- Closes the open end of a two-stage spur gearbox and carries its motor. 400 a year.
- Datum: the output shaft's axis. The layshaft lies 97.5 mm from it and the motor 181.5 mm, all on one line.
- The case's rim is 14 mm wide. Its outside has radius 94 about the output axis and 72 about the motor axis, joined by tangents.
- Bearings to house behind the joint face: 62 x 16 mm on the output axis, up to 9.5 kN; 52 x 15 mm on the layshaft, up to 3.3 kN. Both must be free to move endways.
- Motor: 70 mm pilot, square flange with four M8 clearance holes on a 190 mm circle, at 45 degrees to the line of axes. Motor and brake weigh 20 kg.
- The motor must come off with its 46 mm pinion while the gearbox stays closed.
- Grease is filled from this side, through a breather plug M10 x 1.

Gear centres depend on this part, so I mill it from aluminium plate and cut bearing seats, motor pilot and dowel holes in one holding. At 400 a year a casting would still need all that machining.

The plate is 20 mm thick. The deeper seat takes 16.4 mm: the bearing and 0.4 mm of end play. Seats are 0.02 mm over size, so the outer rings can slide, and a shallow relief keeps the inner rings off the floor.

The 46 mm pinion passes the 70 mm pilot hole. The motor's M8 threads are blind, 14 mm deep, so they don't open into the grease. The outline follows the case, then widens to two corners under the motor flange.

Nine M6 threads take screws from the case side, along the middle of its rim. Two 6 mm dowels locate the cover. Two more M6 holes meet blank rim and jack it off. An M10 x 1 hole, fine thread, takes the filler plug.

The model, in CadQuery:

```python
"""Gear cover. With its four screws out, the motor comes off with pinion and brake; the reducer stays shut and in place.

The origin is on the output shaft's axis, with X toward the motor. The joint face looks up at z = -78; the motor's flange lies against the underside, at z = -98.
"""

import math
import cadquery as cq

TIGHT = 0.015
SLIP = 0.02
LOW, HIGH = (2.5, 18, 60), (2, 21, 63)  # module, pinion, wheel
LAY_X = LOW[0] * (LOW[1] + LOW[2]) / 2
MOTOR_X = LAY_X + HIGH[0] * (HIGH[1] + HIGH[2]) / 2
CASE_R = (94, 72)
CASE_WALL = 14
SPLIT_Z = -78
COVER_T = 20
END_PLAY = 0.4
BALLS = {"6208": (40, 80, 18), "6206": (30, 62, 16), "6205": (25, 52, 15), "6204": (20, 47, 14)}
MOTOR_PILOT = 70
MOTOR_PCD = 190
MOTOR_EAR = 13
MOTOR_TAP = 14
DOWEL_D = 6
FILLER = (0, 66)
FILLER_D = 10


def ring(radius, count, start=0, x=0):
    return [(x + radius * math.cos(a), radius * math.sin(a)) for k in range(count) for a in [math.radians(start + 360 * k / count)]]


def on_wall(end, angle):
    """A point in the middle of the gear case's wall, at its output (0) or motor (1) end."""
    return ring(CASE_R[end] - CASE_WALL / 2, 1, angle, end * MOTOR_X)[0]


def on_side(share, side):
    """The same along one of its straight walls."""
    angle = side * math.degrees(math.acos((CASE_R[0] - CASE_R[1]) / MOTOR_X))
    return tuple(a + share * (b - a) for a, b in zip(on_wall(0, angle), on_wall(1, angle)))


CASE_SCREWS = [on_wall(0, a) for a in (90, 155, 205, 270)] + [on_side(0.5, s) for s in (1, -1)] + [on_wall(1, a) for a in (75, 0, -75)]
DOWELS, JACKING_HOLES = [on_wall(0, 180), on_wall(1, 38)], [on_side(0.25, s) for s in (1, -1)]
MOTOR_SCREWS = ring(MOTOR_PCD / 2, 4, 45, MOTOR_X)

COVER_SEATS = [(0, BALLS["6206"]), (LAY_X, BALLS["6205"])]
COVER_Z, DOWEL_DEPTH = SPLIT_Z - COVER_T, 10


def cover_corners():
    """Where the cover's side leaves its round end, meets the corner under the motor's flange, and leaves that corner."""
    (x, y), big, small = MOTOR_SCREWS[0], CASE_R[0], MOTOR_EAR
    angle = math.degrees(math.atan2(y, x) + math.acos((big - small) / math.hypot(x, y)))
    dx, dy = ring(small, 1, angle)[0]
    return ring(big, 1, angle)[0], (x + dx, y + dy), (x + small, y)


def bearing_seat(x, d, z, depth):
    """A blind seat with a lead-in; depth is signed."""
    way = math.copysign(0.8, depth)
    return (
        cq.Workplane("XZ", origin=(x, 0, 0))
        .polyline([(0, z), (d / 2 + 0.8, z), (d / 2, z + way), (d / 2, z + depth), (0, z + depth)])
        .close()
        .revolve(360, (0, 0), (0, 1))
    )


a, b, c = cover_corners()
cover = (
    cq.Workplane("XY", origin=(0, 0, COVER_Z))
    .moveTo(a[0], -a[1])
    .threePointArc((-CASE_R[0], 0), a)
    .lineTo(*b)
    .radiusArc(c, MOTOR_EAR)
    .lineTo(c[0], -c[1])
    .radiusArc((b[0], -b[1]), MOTOR_EAR)
    .close()
    .extrude(COVER_T)
)

for x, (_, d, width) in COVER_SEATS:
    cover = cover.cut(bearing_seat(x, d + SLIP, SPLIT_Z, -width - END_PLAY))
    cover = (
        cover.faces(">Z").workplane(origin=(x, 0, SPLIT_Z))
        .hole(d - 10, width + 1)  # clears the inner ring
    )

cover = cover.cut(
    cq.Workplane("XY", origin=(0, 0, COVER_Z)).pushPoints(MOTOR_SCREWS).circle(8 / 2).extrude(MOTOR_TAP)
)

cover = (
    cover.faces(">Z").workplane(origin=(0, 0, SPLIT_Z), tag="joint")
    if False
    else cover.faces(">Z").workplane(origin=(0, 0, SPLIT_Z)).tag("joint")
)
cover = (
    cover.pushPoints([(MOTOR_X, 0)]).hole(MOTOR_PILOT)
    .workplaneFromTagged("joint").pushPoints(CASE_SCREWS + JACKING_HOLES).hole(6)
    .workplaneFromTagged("joint").pushPoints([FILLER]).hole(FILLER_D)
    .workplaneFromTagged("joint").pushPoints(DOWELS).hole(DOWEL_D - TIGHT, DOWEL_DEPTH)
)

result = cover
```
